Sound for a baby monitor's microphone comes up a round plastic chimney and enters a circuit board through a 0.5 mm hole on the same axis; this part must join the two so that no sound from inside the housing gets in. The chimney's top is 5.4 mm across with a bore of 3.2 mm, narrowing slightly downward. The board's flat underside comes to rest 1.9 mm above that top, lowered from above, slid about 1 mm sideways while still 0.6 mm too high, and then screwed down. The part has to stay in the chimney by itself until then. Indoor use, 30,000 a year.

The joint has to seal at light pressure and make up for tolerances in height, which points to soft silicone, compression moulded and parted round the collar.

The collar is 5.4 mm across, as wide as the chimney that supports it, and 2.4 mm high in a gap of 1.9. The board thus squeezes it by 0.5 mm, or 21%, enough to seal without bending the board much.

Below it a stem 1.2 mm long and 3.5 mm across is pressed into the 3.2 mm bore. That 0.3 mm of grip holds the boot while the board is fitted, and a 0.3 mm chamfer starts it. The 1.6 mm bore leaves 0.55 mm all round the board's hole, so a small offset does not cover it.

The part in build123d (millimetres):

```python
"""Microphone boot. Its stem is pressed into the base's chimney, and the main board squeezes its collar round the microphone's hole"""

from build123d import *

DECK = 9.5  # underside of the main board; this and DUCT_TOP, the chimney's top, are heights above the table
DUCT_TOP = 7.6
DUCT_BORE = 3.2
BOOT, BOOT_STEM, BOOT_GRIP, BOOT_BORE, BOOT_SQUEEZE = 5.4, 1.2, 0.3, 1.6, 0.5
UP = (Align.CENTER, Align.CENTER, Align.MIN)
DOWN = (Align.CENTER, Align.CENTER, Align.MAX)

with BuildPart() as boot:
    Cylinder(BOOT / 2, DECK - DUCT_TOP + BOOT_SQUEEZE, align=UP)
    Cylinder((DUCT_BORE + BOOT_GRIP) / 2, BOOT_STEM, align=DOWN)
    chamfer(boot.edges().group_by(Axis.Z)[0], 0.3)
    Cylinder(BOOT_BORE / 2, DECK, mode=Mode.SUBTRACT)

result = boot.part
```
